A phone gimbal's balance slide is held by one screw, which the user turns with a lever. Measure down from the underside of its head.

- Threaded insert: M3 x 0.5, from 3.1 to 7.1 mm down. The hole beneath it ends at 10.5 mm.
- Clamped piece: 3.3 mm clearance hole.
- Disc spring under the head: 8 x 3.2 x 0.4 mm, giving 186 N when tight.
- Lever: twelve-point socket, 4.96 mm across flats and 1.9 mm deep, pressed on. A keeper screw M1.6 x 3 passes through 1 mm of the lever into this screw's head.
- Motion: 150° back and forth at each change of phone.
- Dry use, handled, must not rust.
- Needed: 50,000 a year.

No standard M3 screw has a 5 mm hexagon head with a thread in its end, and 50,000 a year is enough to head one. It is cold-formed from C10C steel, the M3 thread is rolled, and zinc plating keeps off rust.

The head is 5 mm across flats, so the lever's socket grips it with 0.04 mm of press, and 2 mm high, so it fills the socket. The shank is 8 mm long. It passes right through the insert, ends 0.9 mm below it, and stays 2.5 mm off the bottom of the hole. The thread starts 2 mm below the head, above the insert, so all of the insert's turns are engaged.

The keeper's M1.6 hole is 2.8 mm deep, for 2 mm of screw. It runs 0.8 mm into the shank, where a ring of about 5 mm² is left, much the same as the M3 thread's core. At 186 N both see about 37 MPa, which mild steel bears easily.

CAD program (OpenSCAD, mm):

```openscad
// Clamp screw.

$fn = 96;

SCREW_AF = 5;
SCREW_HEAD = 2;
SCREW_L = 8;
KEEPER_D = 1.6;
KEEPER_TAP = 2.8;

eps = 0.01;

module screw() {
    difference() {
        union() {
            cylinder(h = SCREW_HEAD, d = SCREW_AF / cos(30), $fn = 6);
            translate([0, 0, -SCREW_L])
                cylinder(h = SCREW_L + eps, d = 3);
        }
        translate([0, 0, SCREW_HEAD - KEEPER_TAP])
            cylinder(h = KEEPER_TAP + eps, d = KEEPER_D);
    }
}

screw();
```
